One small gear drives both feed rolls of a wire feeder.

Distances run along the shaft from the feeder plate's face.
- Mates: two roll gears, module 1, 40 teeth, 20° pressure angle, hardened. They lie 32 mm from the shaft's axis, with teeth from 0.2 to 7.5 mm off the plate.
- Seat: a hub of phenolic laminate, hexagonal, 13.9 mm across flats, its corners turned to 15.5 mm. A 20 mm shoulder starts at 8.5 mm.
- The gear must not touch the plate.
- Duty: 350 rpm, 2.5 N m steady, 4 N m at peak, with starts and stops at every weld.
- The soft hub must not be worn or split.
- Dry, with metal dust about.
- Quantity: 1,000 a year.

A 32 mm centre distance with 40-tooth mates at module 1 fixes 24 teeth. The gear runs dry in metal dust against hardened mates, so it is of 16MnCr5: turned, broached, hobbed and case-hardened.

It is 8 mm wide, from 0.5 to 8.5 mm off the plate, so it clears the plate and meets the hub's shoulder. At 4 N m the two meshes share 4 / 0.012 = 333 N. With 7 mm of common width, a tooth root sees about 70 MPa.

The bore is a hexagon 14 mm across flats. Six flats spread the torque over the laminate, where a key would cut into it. The 0.05 mm gap on each side is for adhesive. The bore's corners have a 1.5 mm radius, which clears the hub and avoids a sharp notch in hardened steel. Between corner and tooth root, 2.9 mm of metal remains.

The part in CadQuery (millimetres):

```python
"""Feed pinion."""

import math
import cadquery as cq


def polar(radius, angle):
    return radius * math.cos(math.radians(angle)), radius * math.sin(math.radians(angle))


EDGE = 0.2
BACKLASH = 0.08
FEED_PINION = 24
PINION_HEX = 14
PINION_HEX_R = 1.5
FEED_PINION_BLANK = (FEED_PINION + 2, 0.5, 8.5)
FEED_PIN_Z = 12.5


def turned(across, z0, z1):
    return cq.Workplane("XY", origin=(0, 0, z0)).circle(across / 2).extrude(z1 - z0).edges("%CIRCLE").chamfer(EDGE)


def half_tooth(module, teeth, radius, backlash=BACKLASH):
    """Half the angle, in degrees, that a 20 degree involute tooth takes up at a radius."""
    involute = lambda angle: math.tan(angle) - angle
    base = module * teeth / 2 * math.cos(math.radians(20))
    return math.degrees((math.pi / 2 - backlash) / teeth + involute(math.radians(20)) - involute(math.acos(min(1, base / radius))))


def gear_teeth(blank, module, teeth, z0, z1, backlash=BACKLASH):
    """Cuts the gaps of a spur gear; one tooth points along x."""
    radii = [module * (teeth / 2 + h) for h in (-1.25, -0.5, 0.3, 1.1)]
    flanks = [[polar(r, 360 * k / teeth + side * half_tooth(module, teeth, r, backlash)) for r in radii] for k in range(teeth) for side in (-1, 1)]
    profile = cq.Workplane("XY", origin=(0, 0, z0)).moveTo(*flanks[-1][0])
    for up, down in zip(flanks[::2], flanks[1::2]):
        profile = (
            profile.lineTo(*up[0])
            .lineTo(*up[1])
            .threePointArc(up[2], up[3])
            .lineTo(*down[3])
            .threePointArc(down[2], down[1])
            .lineTo(*down[0])
        )
    return blank.intersect(profile.close().extrude(z1 - z0))


hexagon = (
    cq.Workplane("XY")
    .polygon(6, 2 * PINION_HEX / math.sqrt(3))
    .extrude(FEED_PIN_Z)
    .edges("|Z")
    .fillet(PINION_HEX_R)
)

pinion = gear_teeth(turned(*FEED_PINION_BLANK), 1, FEED_PINION, *FEED_PINION_BLANK[1:])
pinion = pinion.cut(hexagon)

result = pinion
```
